This reduction gear sits between the motor of a toy's walking drive and its safety clutch, turning at about 2,450 rpm in grease on a fixed 2 mm steel pin. Along the pin, from the housing post on the motor's side, it has 7 mm to the opposite post; the motor's nylon pinion, 18 teeth of module 0.5 and 20 degrees, shifted out by 0.35 module, is 12.5 mm away and spans 0.4 to 4.4 mm, and the clutch's nylon wheel, 50 such teeth, shifted in by 0.35 module and thinned by 0.1 mm, is 15 mm away, spans 4.6 to 7.1 mm, and may slide 0.8 mm toward the motor's side as it slips at 23 mN m. We need 150,000 a year.

Both tooth counts follow from the distances: 12.5 mm leaves 32 teeth against the motor's 18, and 15 mm leaves 10 against the clutch's 50. I mould wheel and pinion as one acetal piece, to run against nylon.

The wheel is 2.5 mm wide and in mid-play ends 3.6 mm from the post, so the sliding clutch wheel, at 3.8 mm, passes it; at the end of its play the two just meet. The pinion is 3.2 mm long. With the hub the gear measures 6.6 mm, which leaves 0.4 mm of end play.

Ten teeth would be weak at the root, so the pinion's profile is shifted out by 0.35 module. The slipping clutch loads it with only 23/12.5 = 1.8 N. The wheel is shifted in by as much and thinned by 0.1 mm for backlash.

A ring 0.9 mm deep beside the hub thins the web and takes the gate, so the hub's end face stays smooth. The bore is 2.1 mm at its tightest.

The model, in build123d:

```python
"""Gait compound gear. Its wheel stands on z = 0, with the pinion under it.
z runs toward the housing post on the motor's side, whose end is at z = 3.6 in mid-play."""

import math
from build123d import *

DRAFT, PIN_DRAFT = 0.7, 0.55
PIN_BORE = 2.1
MODULE, SHIFT, BACKLASH = 0.5, 0.35, 0.1
PINION = 10
CRANK_WHEEL = 48
GAIT_PINION, GAIT_WHEEL = 18, 32  # the gait's first stage


def polar(r, angle, start=(0, 0)):
    return (start[0] + r * math.cos(math.radians(angle)), start[1] + r * math.sin(math.radians(angle)))


def shape(points):
    """A polygon; a third number rounds that corner."""
    with BuildSketch() as s:
        Polygon(*[p[:2] for p in points], align=None)
        for p in points:
            if len(p) > 2 and p[2]:
                fillet(s.vertices().sort_by_distance((p[0], p[1], 0))[0], p[2])
    return s.sketch


def curved(*runs):
    """An outline from runs of points, each joined to the next by a line: three points are an arc, five are two arcs."""
    with BuildSketch() as s:
        with BuildLine():
            for run, after in zip(runs, runs[1:] + runs[:1]):
                for k in range(0, len(run) - 2, 2):
                    ThreePointArc(*run[k:k + 3])
                Line(run[-1], after[0])
        make_face()
    return s.sketch


def pad(sketch, z0, z1, on=Plane.XY, draft=DRAFT, mode=Mode.ADD):
    """Extrudes the sketch from z0 to z1, narrowing by the draft."""
    return extrude(on.offset(z0) * sketch, amount=abs(z1 - z0), dir=on.z_dir * math.copysign(1, z1 - z0), taper=draft, mode=mode)


def turned(profile, on=Plane.XY, mode=Mode.ADD, arc=360):
    """Revolves a profile (r, z) about the plane's z axis."""
    return revolve(on * Plane.XZ.location * shape(profile), Axis(on.origin, on.z_dir), arc, mode=mode)


def posts(d, z0, z1, spots=((0, 0),), on=Plane.XY, draft=DRAFT, mode=Mode.ADD):
    """Round posts, d across at z0, narrowing by the draft toward z1."""
    h = abs(z1 - z0)
    planes = [Plane(on.from_local_coords((x, y, z0)), on.x_dir, on.z_dir * math.copysign(1, z1 - z0)) for x, y in spots]
    add([Solid.make_cone(d / 2, d / 2 - h * math.tan(math.radians(draft)), h, p) if draft else Solid.make_cylinder(d / 2, h, p) for p in planes], mode=mode)


def holes(d, z0, z1, spots=((0, 0),), on=Plane.XY, draft=0):
    posts(d, z0, z1, spots, on, draft, Mode.SUBTRACT)


def bore(z0, z1, on=Plane.XY):
    """A hole that runs on a pin, cored from both ends."""
    for z in (z0, z1):
        holes(PIN_BORE, (z0 + z1) / 2, z, on=on, draft=-PIN_DRAFT)


def teeth(count):
    """Involute teeth, the first of them on +x."""
    shift, pitch = SHIFT if count in (PINION, GAIT_PINION, CRANK_WHEEL) else -SHIFT, MODULE * count / 2
    base, root, tip = pitch * math.cos(math.radians(20)), pitch + MODULE * (shift - 1.25), pitch + MODULE * (shift + 1)
    involute = lambda r: math.tan(a := math.acos(min(base / r, 1))) - a
    width = MODULE * (math.pi / 2 + 2 * shift * math.tan(math.radians(20))) - BACKLASH * (shift < 0)
    half = lambda r: math.degrees(width / 2 / pitch + involute(pitch) - involute(r))
    start = max(base, root)
    radii = (start, (start + tip) / 2, tip)
    runs = []
    for k in range(count):
        a = 360 * k / count
        flanks = [[polar(r, a - half(r)) for r in radii], [polar(r, a + half(r)) for r in radii[::-1]]]
        runs += [[polar(root, a - half(base))], *flanks, [polar(root, a + half(base))]] if root < base else flanks
    return curved(*runs)


GEAR_T, PINION_T = 2.5, 3.2
count = GAIT_WHEEL

rim = MODULE * count / 2 - 2
with BuildPart() as p:
    pad(teeth(count), 0, GEAR_T, draft=0)
    pad(teeth(PINION), 0, -PINION_T, draft=0)
    turned([(3, GEAR_T), (3.2, GEAR_T - 0.9), (rim - 0.2, GEAR_T - 0.9), (rim, GEAR_T)], mode=Mode.SUBTRACT)
    posts(4.4, GEAR_T, GEAR_T + 0.9)
    bore(-PINION_T, GEAR_T + 1)

result = p.part
```
